A 12 mm cross shaft drives the two belts of a gantry. A block near each end carries it above an aluminium deck. The datum is the deck's top, midway between the dowels.

- Shaft axis: 112 mm up, along x. Each block holds two sealed 6001 bearings (12 x 28 x 8).
- Belts pull on the overhanging shaft, up to 42 mm outside the block. The worst bearing may see 520 N.
- Room along the shaft: 69 mm, between a cover and a pulley.
- Deck: two M6 screws from below 24 mm apart, and two 6 mm dowels 52 mm apart, all in line with x.
- Front face: a rubber buffer 44 wide and 16 high, on two M4 screws 24 mm apart, 124 mm up.
- Below the buffer: the end of an aluminium wall, 115 mm high and on dowels of its own, 17.5 mm ahead of the datum.
- Left face: two M5 screws for a motor support, 6 mm ahead of the axis, 22 and 62 mm up.
- Top: a switch on two M3 screws 10 mm apart, 5 mm behind the axis.
- One design serves both ends; 600 a year.

The overhanging belt decides the width. I use 68 of the 69 mm and put a bearing in each face, which spaces their centres 60 mm apart. A belt 42 mm outside the face then loads the outer bearing with 1 + 46/60 = 1.8 times its pull. At half the spacing it would be 2.5 times.

The block is milled from 6061-T6, 35 mm deep, which leaves 3.5 mm beside each 28 mm seat. The seats are 27.98 mm for a press fit, each with a shoulder behind it, and a 14 mm bore clears the shaft. Both seats must share one axis, so their position is held to 0.05 mm.

Half the depth is 17.5 mm, so a wall that ends where the brief puts it would touch the front face with no gap. Both parts stand on dowels, and a wall only 0.1 mm too long would keep the block off its own. I therefore ask the wall's designer to end it 1 mm sooner, 18.5 mm ahead of the datum; the block needs that gap. Taken off the block's front instead, the same 1 mm would leave only 2.5 mm beside the bearing seats, so the block keeps its 35 mm.

The height is 132 mm, so the buffer, centred at 124 mm, is backed over its full height. Dowel holes in the foot set the shaft's position, and the M6 screws only clamp. Every block has all the threads, so either end takes the same piece and some threads stay empty.

The part in build123d (millimetres):

```python
"""Shaft block."""

from build123d import *

RIGHT = (1, 0, 0)
LEFT = (-1, 0, 0)
REAR = (0, 1, 0)
UP = (0, 0, 1)
DOWN = (0, 0, -1)
SIDES = (-1, 1)
PITCH = {2: 0.4, 3: 0.5, 4: 0.7, 5: 0.8, 6: 1, 8: 1.25, 12: 1.75}
TAP_DRILL = {2: 1.6, 3: 2.5, 4: 3.3, 5: 4.2, 6: 5, 8: 6.8, 12: 10.2}
LEAD_IN = 0.5  # chamfer at the mouth of a fit
DECK_TOP = 193
DOWEL_SEAT = 6.03
REAR_BUFFER = (44, 16, 20, 24, 3)
REAR_BUFFER_Z = 317
Y_HOME_Y = 789
SHAFT_D = 12
SHAFT_Y = 784
SHAFT_Z = 305
SHAFT_BLOCK_TOP, SHAFT_BLOCK_W, SHAFT_BLOCK_L, SHAFT_BLOCK_HOLES, SHAFT_BLOCK_DOWELS = 325, 68, 35, 24, 52
BEARING_D = 28
BEARING_W = 8
BEARING_SEAT = 27.98
Y_BRACKET_SCREWS = [(778, 215), (778, 255)]
SWITCH_HOLES = 10


def at(point, up=UP, along=None):
    """A place whose z points up and whose x points along."""
    return Plane(origin=point, x_dir=along, z_dir=up).location


def grid(centre, spans, z=0):
    """The corners of a rectangle, or the two ends of a line."""
    return sorted({(centre[0] + s * spans[0] / 2, centre[1] + t * spans[1] / 2, z) for s in SIDES for t in SIDES})


def block(x0, x1, y0, y1, z0, z1, mode=Mode.ADD):
    with Locations(((x0 + x1) / 2, (y0 + y1) / 2, (z0 + z1) / 2)):
        Box(abs(x1 - x0), abs(y1 - y0), abs(z1 - z0), mode=mode)


def pins(points, way, d, length, mode=Mode.ADD):
    with Locations(*[at(p, way) for p in points]):
        Cylinder(d / 2, length, align=(Align.CENTER, Align.CENTER, Align.MIN), mode=mode)


def holes(points, way, d, depth):
    pins(points, way, d, depth, Mode.SUBTRACT)


def tapped(points, way, m, depth):
    """Blind threads, with the tap drill three pitches deeper."""
    holes(points, way, m, depth)
    holes(points, way, TAP_DRILL[m], depth + 3 * PITCH[m])


def lead_ins(points, way, d):
    with Locations(*[at(p, way) for p in points]):
        Cone(d / 2 + LEAD_IN, d / 2, LEAD_IN, align=(Align.CENTER, Align.CENTER, Align.MIN), mode=Mode.SUBTRACT)


def seats(points, way, d, depth, through=False):
    """Holes for a fit, with a lead-in at the mouth, or at both."""
    holes(points, way, d, depth)
    lead_ins(points, way, d)
    if through:
        lead_ins([Vector(p) + Vector(way) * depth for p in points], -Vector(way), d)


half, axis, top = SHAFT_BLOCK_W / 2, SHAFT_Z - DECK_TOP, SHAFT_BLOCK_TOP - DECK_TOP
with BuildPart() as stand:
    block(-half, half, -SHAFT_BLOCK_L / 2, SHAFT_BLOCK_L / 2, 0, top)
    holes([(half, 0, axis)], LEFT, SHAFT_D + 2, SHAFT_BLOCK_W)
    for s in SIDES:  # a bearing 6001 in each face: the pair takes the moment of the overhung belts, with 520 N on the outer one
        holes([(s * half, 0, axis)], (-s, 0, 0), BEARING_D - 4, BEARING_W + 1)
        seats([(s * half, 0, axis)], (-s, 0, 0), BEARING_SEAT, BEARING_W)
    tapped(grid((0, 0), (SHAFT_BLOCK_HOLES, 0)), UP, 6, 15)
    seats(grid((0, 0), (SHAFT_BLOCK_DOWELS, 0)), UP, DOWEL_SEAT, 12)
    tapped(grid((0, Y_HOME_Y - SHAFT_Y), (SWITCH_HOLES, 0), top), DOWN, 3, 7)
    tapped(grid((0, -SHAFT_BLOCK_L / 2), (REAR_BUFFER[3], 0), REAR_BUFFER_Z - DECK_TOP), REAR, 4, 9)
    tapped([(-half, y - SHAFT_Y, z - DECK_TOP) for y, z in Y_BRACKET_SCREWS], RIGHT, 5, 13)

result = stand.part
```
